- This deck carries six small diaphragm pumps between two columns of a paint dispenser, and hides their tubes.
- Datum: x from the centre line, y from the front column's rear face, z from the deck's top.
- The columns' faces are 1,168 mm apart; the front column is 356 mm wide, the rear one 351. Each takes M8 bolts at x = ±153, z = -34 and -79.
- Pumps: centres at x = ±112, y = 154, 545 and 936. Each has four M6 screws on 68 (x) by 132 (y), driven from above, with no access for a spanner below.
- Behind each pump, 118 mm from its centre, a grommet for a 35 mm hole passes its tubes.
- The tubes run forward underneath, down to z = -75, and leave through the front end between x = -88 and -18.
- Load: about 3 kg a pump with pipework.
- Paint drips and wet cleaning.
- Yearly need: 60.

Six pumps weigh only about 180 N, so the tubes and the bolts set the shape. The deck is an inverted trough, laser-cut and folded from 3.04 mm 304 sheet, which stands wet cleaning without paint.

The sides are 105 mm deep and cover the tubes, which hang to 75 mm. The top is 356 mm wide, flush with the front column.

At each end two separate tabs, 50 mm wide and 98 mm deep, fold down onto the column. A full end wall would block the tubes; the tabs leave 240 mm open between them. They start 1 mm clear of the side bends, so that the folds don't run into each other. The lower bolt hole has 19 mm of sheet below its centre.

The 24 pump holes are 8.7 mm, for pressed-in M6 clinch nuts, because nobody can hold a nut among the tubes. Six 35 mm holes take the grommets.

The model, in CadQuery:

```python
"""Lower deck. Here y starts at the front column's front face, so it reads 112 mm more than in the brief; x and z are the brief's."""

import cadquery as cq

FRAME_T = 3.04
BEND_R = 4
CLEAR = {3: 3.4, 4: 4.5, 5: 5.5, 6: 6.6, 8: 9}  # clearance holes
CLINCH_HOLE = {4: 5.4, 5: 6.4, 6: 8.7}  # clinch nuts and studs are the hardened kind, for stainless sheet
RACK_X = 178
COLUMN_D = 112
REAR_Y = 1280
BOLT_X = 153
LOWER_Z, LOWER_H = 477, 105
TAB_W, TAB_H, LOWER_BOLTS_Z = 50, 98, (398, 443)  # end tabs of the lower deck
GROMMET_HOLE = 35
GROMMET_Y = 118
PAIL_PUMP_FEET = (68, 132)
PUMP_X = 112
PUMP_Y = 266
PUMP_PITCH = 391
PUMPS_PER_SIDE = 3
SIDES = (-1, 1)

s, t = BEND_R + FRAME_T, FRAME_T  # s: from where the outer faces would meet to where the bend begins


def grid(at, pitch):
    return [(at[0] + i * pitch[0] / 2, at[1] + k * pitch[1] / 2) for i in SIDES for k in SIDES]


def channel(plane, low, high, height, length):
    """A sheet bent down at both ends, by outside sizes, extruded along the plane's normal."""
    return (
        plane.moveTo(low, -height)
        .lineTo(low, -s)
        .tangentArcPoint((s, s))
        .lineTo(high - s, 0)
        .tangentArcPoint((s, -s))
        .lineTo(high, -height)
        .lineTo(high - t, -height)
        .lineTo(high - t, -s)
        .tangentArcPoint((-BEND_R, BEND_R))
        .lineTo(low + s, -t)
        .tangentArcPoint((-BEND_R, -BEND_R))
        .lineTo(low + t, -height)
        .close()
        .extrude(length)
    )


stations = [(side * PUMP_X, PUMP_Y + k * PUMP_PITCH) for side in SIDES for k in range(PUMPS_PER_SIDE)]
nuts = [spot for station in stations for spot in grid(station, PAIL_PUMP_FEET)]
ways = [(x, y + GROMMET_Y) for x, y in stations]
bolts = [(side * BOLT_X, z - LOWER_Z) for side in SIDES for z in LOWER_BOLTS_Z]

# deck with its side flanges
deck = channel(
    cq.Workplane("XZ", origin=(0, REAR_Y - s, 0)), -RACK_X, RACK_X, LOWER_H, REAR_Y - COLUMN_D - 2 * s
)

# end tabs, front and rear in one strip
for x in (-RACK_X + s + 1, RACK_X - s - 1 - TAB_W):
    deck = deck.union(channel(cq.Workplane("YZ", origin=(x, 0, 0)), COLUMN_D, REAR_Y, TAB_H, TAB_W))

# bolt holes through the front and rear tabs
deck = (
    deck.copyWorkplane(cq.Workplane("XZ", origin=(0, COLUMN_D, 0)))
    .pushPoints(bolts)
    .hole(CLEAR[8])
)

# nuts for the pumps' feet, and where their tubes pass through
deck = (
    deck.copyWorkplane(cq.Workplane("XY"))
    .pushPoints(nuts)
    .hole(CLINCH_HOLE[6])
    .pushPoints(ways)
    .hole(GROMMET_HOLE)
)

result = deck
```
